This shell covers a fraction collector's arm and holds its outlet. Datum: post axis at the arm's top face; y runs rearward along the arm, z up. The arm falls 4.5 degrees forward.

- Bar inside: 15 wide, y -152 to 9, z -10 to -2, with 5.3 holes at y -145 and -85.
- Plumb through the top: 8 mm spacer at y 0, 14 mm valve stem at y -20.
- Also through it: 3.5 mm lead near y 25, 3 mm hose at y 36.
- Nozzle at y -199.5: body 7.4, 12 mm collar seated at z 30, sealed by an O-ring.
- Glass drop tube, 12 mm, sealed in from z 20 down, at y -200.7.
- Board round it, 20 x 44, top at z 9.6, screws at y -210.7 and -189.7.
- 1 mm lid, outer face at z -11, screws at y -145, -85 and 14.

Buffer splashes; 5 N knocks. 600 yearly.

The bar carries the load, so the shell can be a 2 mm ABS skin, open below. One moulding replaces a cover, a nozzle seat and a tube holder, and it parts at the open underside without slides. The sides lean 1 degree.

The arm is 26 wide and 11 high. Toward the front it steps up to a head 22 mm above the datum, for board and drop tube. An 8 mm turret on the head brings the nozzle's seat to z 30. The seat is 7.7 at its mouth, with a lead-in for the O-ring.

Under the head's roof a socket 4 mm deep takes the glass, and webs join it to the board's bosses.

The lid's bosses are 5 mm across. Two pass through the bar's holes, and the third stands behind the bar's end. The openings for stem and spacer have 0.2 to 0.6 mm of play, least in front because stem and spacer stand plumb in a sloping arm, so the post and valve clamp the bar and never the plastic.

CAD program (CadQuery, mm):

```python
"""Arm shell."""

from math import cos, radians, tan
import cadquery as cq

BOSS_D = 5
PILOT_D = 1.75
LEAD_IN = 0.4
ARM_FALL = 4.5
ARM_W, ARM_H, ARM_WALL, ARM_FRONT, ARM_TAIL, ARM_NOSE_R, ARM_TAIL_R = 26, 11, 2, -224, 43, 11, 8
HEAD_H, HEAD_TOP_END, HEAD_FOOT_END, HEAD_BLEND = 22, -164, -159, 5
NOZZLE_Y = -199.5
TURRET_D = 12
TURRET_H = 8
NOZZLE_SEAT_D = 7.7
GLASS_D = 12
GLASS_Y = NOZZLE_Y - 1.2
GLASS_SOCKET = (14.6, 4)
GLASS_WEB = 4.2
HOSE_D = 3
HOSE_HOLE_Y = 36
LEAD_SLOT_Y = 25
SPINE_HOLES = [(0, -145), (0, -85)]
SPACER_D = 8
LID_T = 1
LID_SCREWS = [*SPINE_HOLES, (0, 14)]
DROP_BOARD_Z = 9.6
DROP_BOARD_HOLE_YS = (-10, 11)
VALVE_Y = -20
VALVE_STEM_D = 14


def pin(at, d, h, draft=1):
    """A drafted boss or core pin, d across at its root, pointing down if h is negative."""
    length = abs(h)
    return cq.Solid.makeCone(d / 2, d / 2 - length * tan(radians(draft)), length, cq.Vector(*at), cq.Vector(0, 0, h))


def arm_plan(inset):
    return (
        cq.Sketch()
        .rect(ARM_W - 2 * inset, ARM_TAIL - ARM_FRONT - 2 * inset)
        .vertices("<Y").fillet(ARM_NOSE_R - inset)
        .reset()
        .vertices(">Y").fillet(ARM_TAIL_R - inset)
        .reset()
    )


def arm_body(inset=0):
    """The arm's skin, or with an inset the room in it."""
    side = (
        cq.Workplane("YZ")
        .polyline([(ARM_FRONT - 5, -ARM_H - 5), (ARM_TAIL + 5, -ARM_H - 5), (ARM_TAIL + 5, -inset), (HEAD_FOOT_END - inset * 0.8, -inset),
                   (HEAD_TOP_END - inset * 0.8, HEAD_H - inset), (ARM_FRONT - 5, HEAD_H - inset)])
        .close()
        .extrude(ARM_W, both=True)
        .edges(cq.selectors.NearestToPointSelector((0, HEAD_FOOT_END, 0))).fillet(HEAD_BLEND + inset)
        .edges(cq.selectors.NearestToPointSelector((0, HEAD_TOP_END, HEAD_H))).fillet(2.5 - inset / 2)
    )
    body = (
        cq.Workplane("XY", origin=(0, (ARM_FRONT + ARM_TAIL) / 2, -ARM_H))
        .placeSketch(arm_plan(inset))
        .extrude(ARM_H + HEAD_H + 5, taper=1)
        .intersect(side)
    )
    crown = [e for f in body.faces().vals() if f.normalAt().z > 0.1 for e in f.Edges()]
    rim = [e for e in crown if sum(e.isSame(other) for other in crown) == 1]
    return body.newObject(rim).fillet(1.8 - inset / 2)


def arm_skin():
    top = (0, NOZZLE_Y, HEAD_H + TURRET_H)
    return (
        arm_body()
        .union(pin((0, NOZZLE_Y, HEAD_H), TURRET_D + 0.2, TURRET_H))
        .edges(">Z").fillet(0.8)
        # The nozzle drops into this seat from above, and stands on its collar
        .cut(pin(top, NOZZLE_SEAT_D, -TURRET_H, 0.55))
        .cut(pin(top, NOZZLE_SEAT_D + 2 * LEAD_IN, -1, 25))
    )


VALVE_HOLE_Y = VALVE_Y / cos(radians(ARM_FALL))

part = arm_skin().cut(arm_body(ARM_WALL))

# The way for the nozzle's tip, and the socket for the drop tube, with webs to the drop board's bosses
part = part.cut(pin((0, NOZZLE_Y, HEAD_H - ARM_WALL), NOZZLE_SEAT_D, ARM_WALL, 2.2))
web = (
    cq.Workplane("XY", origin=(0, GLASS_Y + sum(DROP_BOARD_HOLE_YS) / 2, HEAD_H - ARM_WALL))
    .rect(GLASS_WEB, DROP_BOARD_HOLE_YS[1] - DROP_BOARD_HOLE_YS[0])
    .extrude(-GLASS_SOCKET[1], taper=1)
)
socket_at = (0, GLASS_Y, HEAD_H - ARM_WALL)
part = (
    part.union(web)
    .union(pin(socket_at, GLASS_SOCKET[0], -GLASS_SOCKET[1]))
    .cut(pin(socket_at, GLASS_D + 0.15, -GLASS_SOCKET[1], -1))
)

# Holes for the valve's stem, the post screw's spacer, the valve's lead and the hose
holes = (
    cq.Workplane("XY", origin=(0, 0, -ARM_WALL))
    .pushPoints([(0, VALVE_HOLE_Y + 0.1)]).circle(VALVE_STEM_D / 2 + 0.4)
    .pushPoints([(0, 0)]).circle(SPACER_D / 2 + 0.45)
    .pushPoints([(0, LEAD_SLOT_Y)]).slot2D(11, 5, 90)
    .pushPoints([(0, HOSE_HOLE_Y)]).circle(HOSE_D / 2 + 0.4)
    .extrude(2 * ARM_WALL, taper=1)
)
part = part.cut(holes)

# Bosses for the lid and the drop board
for ceiling, end, spots in ((-ARM_WALL, LID_T - ARM_H, LID_SCREWS), (HEAD_H - ARM_WALL, DROP_BOARD_Z, [(0, GLASS_Y + y) for y in DROP_BOARD_HOLE_YS])):
    for x, y in spots:
        part = part.union(pin((x, y, ceiling), BOSS_D, end - ceiling))
        part = part.cut(pin((x, y, end), PILOT_D, ceiling - end, 0.5))

result = part
```
